This lever holds up a breaker's toggle until a latch lets it go. Points are (height, depth from panel) in mm, with the breaker latched and ON.

- Pivot: 4 mm pin at (84.5, 79.5).
- Toggle's upper links: 3 mm pin at (69, 74.5), pushing with up to 830 N, 15.7 mm off the pivot.
- Latch: its ledge reaches 0.8 mm over the nose, whose corner is at (62.7, 66.2), and holds it down.
- Toggle's knee: stop its 4 mm pin at (77.6, 61.2).
- Released, the nose swings 14.5° to the front. A 4 mm pin at (100.5, 62) then stops the lever, and the latch must not snag.
- Reset: the handle's 4 mm pin touches the latched lever at (90.3, 68) and pushes it frontwards. When tripped, the same pin rests on the lever at (92.9, 63.3).
- Room: 2.2 mm between the links.
- Greased; 60,000 a year.

One flat lever can do all this with its edges, so I blank it from 2 mm sheet, which leaves 0.1 mm to each link.

The nose decides the material. The toggle's 830 N acts 15.7 mm from the pivot and the latch about 22 mm from it, so the nose carries 830 × 15.7 / 22 = 590 N. Its corner is rounded to 0.2 mm, which leaves about 0.44 mm of flat under the ledge: 590 / (2 × 0.44) = 670 MPa. Plain structural steel would yield. Case-hardened 16MnCr5 gives a hard edge over a tough core.

Behind the nose, two flats closely follow an arc about the pivot. The released latch rides along them and cannot snag.

Each of the other working edges is a straight face tangent to its pin: one stops the knee, one takes the reset push, one holds the handle at tripped and one meets the stop pin. The holes are 4.1 and 3.1 mm, with at least 2 mm of steel round them.

The model, in CadQuery:

```python
"""Cradle. Its nose lies under the latch; its edges stop the knee, take the reset pin and meet the stop pin."""

import math
import cadquery as cq

FIT = 0.1
PIN_D = 4
THIN_PIN_D = 3
CRADLE_T = 2
YOKE_PIVOT, CRADLE_PIVOT, LINK_PIVOT = cq.Vector(75.5, 56.5), cq.Vector(84.5, 79.5), cq.Vector(69, 74.5)
STOP_PIN = cq.Vector(100.5, 62)
RESET_PIN = cq.Vector(94, 59.2)
NOSE = cq.Vector(62.7, 66.2)
LEDGE_ANGLE = 3
UPPER_LINK = 15.8
LINK_ANGLE = -57
HANDLE_SWING = 29.5
TRIP_SWING = 14.5
HANDLE_TRIPPED = 13
CAM_FACES = (-13, -44)
LINK_W = 7.2
BOSS_D = 8.2


def polar(r, angle):
    a = math.radians(angle)
    return cq.Vector(r * math.cos(a), r * math.sin(a))


def turned(point, centre, angle):
    arm = point - centre
    return centre + polar(arm.x, angle) + polar(arm.y, angle + 90)


KNEE = LINK_PIVOT + polar(UPPER_LINK, LINK_ANGLE)


def reset_pin(swing):
    return turned(RESET_PIN, YOKE_PIVOT, swing)


def tangent(pin, angle, before, after):
    """Two ends of an edge that runs at this angle, with the pin touching it on its right."""
    touch = pin + polar(PIN_D / 2, angle + 90)
    return touch - polar(before, angle), touch + polar(after, angle)


cocking = tangent(reset_pin(HANDLE_SWING), CAM_FACES[0], 3.5, 1.2)
resting = tangent(turned(reset_pin(HANDLE_TRIPPED), CRADLE_PIVOT, TRIP_SWING), CAM_FACES[1], 3.1, 1)  # holds the handle at TRIPPED
points = [
    NOSE + polar(2, LEDGE_ANGLE),
    *[turned(NOSE, CRADLE_PIVOT, TRIP_SWING * k) for k in (0, 0.5, 1)],
    cq.Vector(75.5, 64.5),
    *tangent(KNEE, LINK_ANGLE, 3, 2),
    cq.Vector(84.5, 62),
    *cocking,
    *resting,
    *tangent(turned(STOP_PIN, CRADLE_PIVOT, TRIP_SWING), 22, 2, 2.5),
    cq.Vector(105, 72),
    CRADLE_PIVOT + cq.Vector(2.2, 3),
    CRADLE_PIVOT + cq.Vector(-1.5, 3.4),
    LINK_PIVOT + cq.Vector(-1, 3.4),
    LINK_PIVOT + cq.Vector(-3.5, 0.3),
]
outline = cq.Sketch().polygon([*points, points[0]]).vertices().fillet(0.2).reset()

cradle = (
    cq.Workplane("XY", origin=(0, 0, -CRADLE_T / 2))
    .placeSketch(outline)
    .extrude(CRADLE_T)
    .moveTo(CRADLE_PIVOT.x, CRADLE_PIVOT.y)
    .circle(BOSS_D / 2)
    .extrude(CRADLE_T)
    .moveTo(LINK_PIVOT.x, LINK_PIVOT.y)
    .circle((LINK_W + 0.4) / 2)
    .extrude(CRADLE_T)
    .moveTo(CRADLE_PIVOT.x, CRADLE_PIVOT.y)
    .circle((PIN_D + FIT) / 2)
    .moveTo(LINK_PIVOT.x, LINK_PIVOT.y)
    .circle((THIN_PIN_D + FIT) / 2)
    .cutBlind(CRADLE_T)
)

result = cradle
```
